- Backbone of a battery module that stands on edge; 30,000 a year.
- Datum: x from gas side (0) to cable side (440), y from mid-height, z from the middle plane.
- Two metal plates, 440 × 450: inner faces at z ±37, 1.8 mm rims back to ±26. M4 screws at x 35, 216, 371 (y 0) and x 11.5, 220, 417 (y ±214). Pads push each plate off with 1.7 kN.
- Two cell holders seat at z ±16.85, x 19 to 361; screws at x 52, 164, 332, y 0 and ±214.
- M8 nuts at y 40, -8, -79, -140 on a face at x 414; 156 N per cable. Bars 20 × 2 run inward at z 32 to 34 from y 40 and -140; a third joins the nuts at y -8 and -79.
- Covers 126 × 40 at y 15 and -115.
- Board 70 × 126, corner (365.5, 80), underside z 5; sockets at y 102 and 122.
- Each plate has M5 earth points at y ±196, z ±31.5, on faces at x 434; a strap 10 × 1 crosses the frame at y -196.
- Hand hold: 520 N outward.
- Hot cell gas leaves at x 0, away from the board.
- -10 to 50 °C; 320 V.

The frame holds live terminals between earthed plates, so it must insulate, resist flame and stay stiff: glass-filled PA6, V-0. One injection moulding carries all the seats. It parts at the middle plane, with a slide at each end for the gas slots and the cable side.

The outer wall is 4 mm and most ribs are 2.4 mm. Posts are cored from both ends down to a 3 mm web, so they do not sink. A plate screw sees 1,700 / 9 = 189 N on average, and each post has a 5.6 mm bore for a flanged brass insert that meets the plate directly.

Gas leaves through 78 slots of 3.5 × 6 mm, about 1,500 mm² after draft. A bulkhead at x 363 screens the board.

Terminals and fuse sit in two wells 26 mm deep, with bosses behind the nuts. Saddles stop the two inward bars turning with their bolts; the third has two bolts, and each stops it turning with the other. The hand opening is 82 × 22 mm, with 24 mm of finger room behind a channel-shaped bar.

The model, in build123d:

```python
"""Frame."""

from math import radians, tan
from build123d import *

LENGTH = 440
HEIGHT = 450
CORNER_R = 11
BAND = 52  # black wall between the plates
SCREW_Y = 214
PAD_SCREWS = [(x, s * SCREW_Y) for x in (11.5, 220, 417) for s in (1, -1)]
BOSS_SCREWS = [(35, 0), (216, 0), (371, 0)]
POSTS = BOSS_SCREWS + PAD_SCREWS
GROUP_PITCH = 56
GROUP_X = [52 + k * GROUP_PITCH for k in range(6)]
CELL_ROOM = 65.7
POCKET_DEPTH = 16
LIP_T = 1.1
FOIL_T, GAP_PAD_T, GAP_PAD_SQUEEZE, FILM_T = 0.3, 3.5, 1, 0.25  # the pad's free thickness, and how far it is squeezed
HOLDER_Z = CELL_ROOM / 2 - POCKET_DEPTH
FOIL_Z = CELL_ROOM / 2 + LIP_T
PLATE_Z = FOIL_Z + FOIL_T + GAP_PAD_T - GAP_PAD_SQUEEZE + FILM_T
RIM_T = 1.8
CORE_DRAFT = 3
EARTH_Y = 196
EARTH_W = 14
EARTH_DEPTH = 6
EARTH_GRIP = 8
NOTCH_R = 1.5
VENTS, VENT_PITCH, VENT_Z, VENT_SIZE = 39, 10.2, 15, (3.5, 6)
CHANNEL_SIZE, CHANNEL_DEPTH = (396, 9), 0.6
WALL, RIB_T, ARM_T, DRAFT, SEAM = 4, 2.4, 2, 0.6, 0.2
TONGUE_H, TONGUE_PLAY = 3, 0.8
POST_D, POST_CORE_D, POST_WEB = 10.8, 4.6, 3
INSERT_BORE, INSERT_L, INSERT_FLANGE, INSERT_ROOM = 5.6, 8, (8, 0.8), 1.5
NUT_BORE, NUT_L, NUT_FLANGE, NUT_BOSS_D = 10, 13, (14, 1.5), 18
BULKHEAD_X, WIRE_GAP = 363, 34
HOLDER_SCREWS = [(GROUP_X[k], y) for k in (0, 2, 5) for y in (SCREW_Y, 0, -SCREW_Y)]
HOLDER_BOSS_D, HOLDER_PILOT, SMALL_BOSS_D, SMALL_PILOT = 9.5, 3.6, 7, 2.5
SMALL_PILOT_DEPTH = 12
WELL_DEPTH, WELL_SIZE, WELL_R, WELL_DRAFT = 26, (96, 32), 2, 1
WELLS_Y = TERMINAL_WELL_Y, FUSE_WELL_Y = 15, -115  # the unfused pole stays covered while cables are fitted
WELL_X = LENGTH - WELL_DEPTH
GRIP_Y, GRIP_SIZE, GRIP_BAR, GRIP_ROOM, GRIP_GAP = 131, (82, 22), 12, 24, 0.8
BAR_W = 20
BAR_T = 2
EAR_Y, EAR_EDGE, BAR_PLAY = 16, 5.5, 0.4
SADDLE_X, SADDLE_W, SADDLE_PLAY = 404, 28, 0.15
FUSE_PITCH = 61
FUSE_TAG_T = 1.5
MINUS_Y, PLUS_Y, LINK_PITCH = 40, -8, 71
FUSE_OUT_Y = PLUS_Y - LINK_PITCH
FUSE_IN_Y = FUSE_OUT_Y - FUSE_PITCH
BOLTS = {MINUS_Y: 0, PLUS_Y: 0, FUSE_OUT_Y: FUSE_TAG_T, FUSE_IN_Y: FUSE_TAG_T}  # place: what lies on the bar
BAR_SCREWS_Y = [y - EAR_Y for y in (MINUS_Y, FUSE_IN_Y, PLUS_Y)]
COVER_SIZE, COVER_T, COVER_PLAY, COVER_SCREW_PITCH = (126, 40), 2, 0.5, 112
CUP_D = 7
CUP_DEPTH = 2.6
CUP_WALL = 1.7
CUP_H, CUP_SEAT_D = CUP_DEPTH + COVER_T, CUP_D + 2 * (CUP_WALL + COVER_PLAY)
COVER_X = LENGTH - COVER_T
COVER_SCREWS_Y = [y + s * COVER_SCREW_PITCH / 2 for y in WELLS_Y for s in (1, -1)]
BOARD_AT = (365.5, 80, 5)
BOARD_HOLES = [(6, 5), (6, 121), (63, 5), (63, 97)]
JACKS_Y, JACK_Z, JACK_WINDOW = (22, 42), 13, (17, 17)
FINGER_RECESS, FINGER_DEPTH, FINGER_Z = (42, 32), 2, 6.5
UP = (Align.CENTER, Align.CENTER, Align.MIN)
DOWN = (Align.CENTER, Align.CENTER, Align.MAX)
FLIP = Rot(180, 0, 0)
EDGE = Location(Plane((LENGTH, 0, 0), x_dir=(0, 1, 0), z_dir=(-1, 0, 0)))  # terminal edge, looking in


def outline(inset=0.0, notched=True):
    """The module's plan, with the recesses for the earth screws."""
    with BuildSketch() as plan:
        with Locations((LENGTH / 2, 0)):
            RectangleRounded(LENGTH - 2 * inset, HEIGHT - 2 * inset, CORNER_R - inset)
        if notched:
            with Locations((LENGTH, EARTH_Y), (LENGTH, -EARTH_Y)):
                Rectangle(2 * (EARTH_DEPTH + inset), EARTH_W + 2 * inset, mode=Mode.SUBTRACT)
            fillet([v for v in plan.vertices() if abs(abs(v.Y) - EARTH_Y) < EARTH_W], NOTCH_R)
    return plan.sketch


def well_hollow():
    """The wells for terminals and fuse, with their rebates, insert bores and pilot holes; z runs inward from the edge."""
    floor, slope = Plane.XY.offset(WELL_DEPTH), tan(radians(WELL_DRAFT))
    with BuildPart() as well:
        with BuildSketch(), Locations([(y, 0) for y in WELLS_Y]):
            RectangleRounded(*WELL_SIZE, WELL_R)
        extrude(amount=WELL_DEPTH, taper=WELL_DRAFT)
        # Barrier between the poles
        with BuildSketch(Plane.XZ), Locations((TERMINAL_WELL_Y, 0)):
            top, root = RIB_T / 2 - WELL_DEPTH * slope, RIB_T / 2
            Polygon((-top, 0), (top, 0), (root, WELL_DEPTH), (-root, WELL_DEPTH), align=None)
        extrude(amount=WELL_SIZE[1], both=True, mode=Mode.SUBTRACT)
        # Seats for the covers and their screws
        with BuildSketch(), Locations([(y, 0) for y in COVER_SCREWS_Y]):
            Circle(CUP_SEAT_D / 2)
        extrude(amount=CUP_H, taper=WELL_DRAFT)
        with BuildSketch(), Locations([(y, 0) for y in WELLS_Y]):
            RectangleRounded(COVER_SIZE[0] + 2 * COVER_PLAY, COVER_SIZE[1] + 2 * COVER_PLAY, WELL_R + COVER_PLAY)
        extrude(amount=COVER_T, taper=WELL_DRAFT)
        with Locations(floor), Locations([(y, 0) for y in BOLTS]):
            Cylinder(NUT_FLANGE[0] / 2 + SEAM, NUT_FLANGE[1], align=UP)
            Cylinder(NUT_BORE / 2, NUT_L + INSERT_ROOM, align=UP)
        with Locations([(y, 0, WELL_DEPTH) for y in BAR_SCREWS_Y] + [(y, 0, CUP_H) for y in COVER_SCREWS_Y]):
            Cone(SMALL_PILOT / 2, SMALL_PILOT / 2 - SMALL_PILOT_DEPTH * tan(radians(DRAFT)), SMALL_PILOT_DEPTH, align=UP)
    return EDGE * well.part


def vent_hollow():
    """Two shallow channels with their slots, in the wall at x = 0."""
    with BuildPart() as vents:
        with BuildSketch(), GridLocations(0, 2 * VENT_Z, 1, 2):
            Rectangle(*CHANNEL_SIZE)
        extrude(amount=CHANNEL_DEPTH, taper=CORE_DRAFT)
        with BuildSketch(), GridLocations(VENT_PITCH, 2 * VENT_Z, VENTS, 2):
            Rectangle(*VENT_SIZE)
        extrude(amount=WALL, taper=WELL_DRAFT)
    return Plane.YZ * vents.part


def jack_hollow():
    """Windows for the two data sockets, in a recess that lets a finger reach the plugs' latches."""
    with BuildPart() as windows:
        with BuildSketch(), Locations([(BOARD_AT[1] + y, -JACK_Z) for y in JACKS_Y]):
            RectangleRounded(*JACK_WINDOW, 1)
        extrude(amount=WALL, taper=WELL_DRAFT)
        with BuildSketch(), Locations((BOARD_AT[1] + sum(JACKS_Y) / 2, -FINGER_Z)):
            RectangleRounded(*FINGER_RECESS, WELL_R)
        extrude(amount=FINGER_DEPTH, taper=CORE_DRAFT)
    return EDGE * windows.part


def grip_hollow():
    """The opening through which the fingers enter the hand grip."""
    with BuildPart() as opening:
        with BuildSketch(), Locations((GRIP_Y, GRIP_SIZE[1] / 2)):
            RectangleRounded(*GRIP_SIZE, WELL_R)
        extrude(amount=GRIP_BAR + 0.5, taper=WELL_DRAFT)
    return EDGE * opening.part


def hand_grip():
    """A walled pocket under the board, in which the fingers hook behind a channel-shaped bar."""
    deep, back, inward = PLATE_Z - GRIP_GAP, LENGTH - GRIP_BAR - GRIP_ROOM, (Align.MIN, Align.CENTER)
    with BuildPart() as grip:
        with BuildSketch() as plan, Locations((back - RIB_T, 0)):
            Rectangle(RIB_T + GRIP_ROOM + GRIP_BAR - WALL + 1, GRIP_SIZE[0] + 2 * RIB_T, align=inward)
        extrude(amount=deep, taper=DRAFT)
        extrude(plan.sketch, -RIB_T, taper=DRAFT)
        for x, z in ((back, 0), (LENGTH - GRIP_BAR + RIB_T, GRIP_SIZE[1] + RIB_T)):
            with BuildSketch(Plane.XY.offset(deep)), Locations((x, 0)):
                RectangleRounded(GRIP_ROOM, GRIP_SIZE[0] + 1, 1, align=inward)
            extrude(amount=z - deep, taper=DRAFT, mode=Mode.SUBTRACT)
    return Pos(0, GRIP_Y) * FLIP * grip.part


def bar_slots():
    """Slots through which the bars are lowered into the wells."""
    spans = [(y - EAR_Y - EAR_EDGE, y + BAR_W / 2, BAR_W / 2) for y in (MINUS_Y, FUSE_IN_Y)]
    wide = BAR_T + BAR_PLAY
    with BuildPart() as slots:
        for start, end, low in spans + [(FUSE_OUT_Y - BAR_W / 2, PLUS_Y + BAR_W / 2, -BAR_W / 2 - BAR_PLAY)]:
            with BuildSketch(Plane.XZ.offset(-end - BAR_PLAY)), Locations((WELL_X, 0)):
                Polygon((0, low), (wide, low), (wide + (BAR_W - low) * tan(radians(CORE_DRAFT)), BAR_W), (0, BAR_W), align=None)
            extrude(amount=end - start + 2 * BAR_PLAY)
    return slots.part


board_bosses = [(BOARD_AT[0] + x, BOARD_AT[1] + y) for x, y in BOARD_HOLES]
wall_y, well_back = (HEIGHT - WALL) / 2, WELL_X - RIB_T
fork = [(BOSS_SCREWS[0], (WALL / 2, s * 1.5 * VENT_PITCH)) for s in (1, -1)]
ties = [((x, y), (x, wall_y * y / SCREW_Y)) for x, y in PAD_SCREWS + HOLDER_SCREWS if y]
ribs = [(BOSS_SCREWS[0], (WELL_X, 0)), ((BULKHEAD_X, -wall_y), (BULKHEAD_X, wall_y)), *fork, *ties]
slope = tan(radians(DRAFT))
with BuildPart() as frame:
    # One half of the wall, with the tongue that enters the plate's rim
    shoulder, top = BAND / 2 - SEAM, BAND / 2 + TONGUE_H
    extrude(outline(), shoulder, taper=DRAFT)
    extrude(Pos(0, 0, shoulder) * outline(RIM_T + TONGUE_PLAY), top - shoulder, taper=CORE_DRAFT)
    room = extrude(outline(WALL - top * slope), top, taper=DRAFT, mode=Mode.PRIVATE)
    add(Pos(0, 0, top) * FLIP * room, mode=Mode.SUBTRACT)
    with Locations((LENGTH, 0, shoulder)), GridLocations(0, 2 * EARTH_Y, 1, 2):
        Box(2 * (EARTH_DEPTH + EARTH_GRIP), EARTH_W + 3 * WALL, WALL, align=UP, mode=Mode.SUBTRACT)
    # Spine, bulkhead and ties
    for start, end in ribs:
        with BuildSketch():
            SlotCenterPoint((Vector(start) + Vector(end)) / 2, end, RIB_T)
        extrude(amount=HOLDER_Z - SEAM, taper=DRAFT)
    # The bulkhead rises on both sides of the wires, and screens the board from the cells' gas
    with BuildSketch(), Locations((BULKHEAD_X, 0)), GridLocations(0, SCREW_Y + WIRE_GAP / 2, 1, 2):
        SlotOverall(SCREW_Y - WIRE_GAP / 2, RIB_T, rotation=90)
    extrude(amount=FOIL_Z - SEAM, taper=DRAFT)
    # Posts for the plates, bosses for the holders
    for places, d, high in ((POSTS, POST_D, PLATE_Z - INSERT_FLANGE[1]), (HOLDER_SCREWS, HOLDER_BOSS_D, HOLDER_Z)):
        with Locations(places):
            Cone(d / 2, d / 2 - high * slope, high, align=UP)
    seat = PLATE_Z - INSERT_L - INSERT_ROOM
    with Locations(POSTS), Locations((0, 0, seat)):
        Cylinder(INSERT_BORE / 2, PLATE_Z, align=UP, mode=Mode.SUBTRACT)
        Cone(POST_CORE_D / 2 - seat * slope, POST_CORE_D / 2, seat - POST_WEB / 2, align=DOWN, mode=Mode.SUBTRACT)
    with Locations(HOLDER_SCREWS), Locations((0, 0, POST_WEB / 2)):
        Cone(HOLDER_PILOT / 2 - HOLDER_Z * slope, HOLDER_PILOT / 2, HOLDER_Z, align=UP, mode=Mode.SUBTRACT)
    # Outside of the wells
    with BuildSketch(), Locations([(well_back, y) for y in WELLS_Y]):
        Rectangle(LENGTH - WALL / 2 - well_back, WELL_SIZE[0] + 2 * RIB_T, align=(Align.MIN, Align.CENTER))
    extrude(amount=WELL_SIZE[1] / 2 + RIB_T, taper=DRAFT)
    # Bosses for the board, each on an arm
    with BuildSketch():
        for x, y in board_bosses:
            root = BULKHEAD_X if x < WELL_X else LENGTH - WALL / 2
            SlotCenterPoint(((x + root) / 2, y), (x, y), ARM_T)
            with Locations((x, y)):
                Circle(SMALL_BOSS_D / 2)
    extrude(amount=BOARD_AT[2], taper=WELL_DRAFT)
    with Locations(board_bosses):
        Cylinder(SMALL_PILOT / 2, BOARD_AT[2], align=UP, mode=Mode.SUBTRACT)
    mirror(about=Plane.XY)
    # Bosses behind the terminal nuts and the screws
    for x, places, d, deep in ((WELL_X, BOLTS, NUT_BOSS_D - 2 * RIB_T, NUT_L + INSERT_ROOM),
                               (WELL_X, BAR_SCREWS_Y, SMALL_PILOT, SMALL_PILOT_DEPTH), (COVER_X, COVER_SCREWS_Y, CUP_SEAT_D, CUP_DEPTH),
                               (COVER_X, COVER_SCREWS_Y, SMALL_PILOT, CUP_DEPTH + SMALL_PILOT_DEPTH)):
        with Locations(Plane.YZ.offset(x)), Locations([(y, 0) for y in places]):
            Cylinder(d / 2 + RIB_T, deep + RIB_T, align=DOWN)
    # Saddles that keep the bars from turning with their bolts
    saddles = [(SADDLE_X, y) for y in (MINUS_Y, FUSE_IN_Y)]
    with BuildSketch() as webs, Locations(saddles):
        Rectangle(RIB_T, SADDLE_W)
    extrude(amount=FOIL_Z - SEAM, taper=DRAFT)
    extrude(webs.sketch, -WALL, taper=DRAFT)
    with Locations(saddles), Locations((0, 0, FOIL_Z - BAR_T)):
        Box(RIB_T, BAR_W + 2 * SADDLE_PLAY, BAR_T, align=UP, mode=Mode.SUBTRACT)
    add(hand_grip())
    add([well_hollow(), vent_hollow(), jack_hollow(), grip_hollow(), bar_slots()], mode=Mode.SUBTRACT)

result = frame.part
```
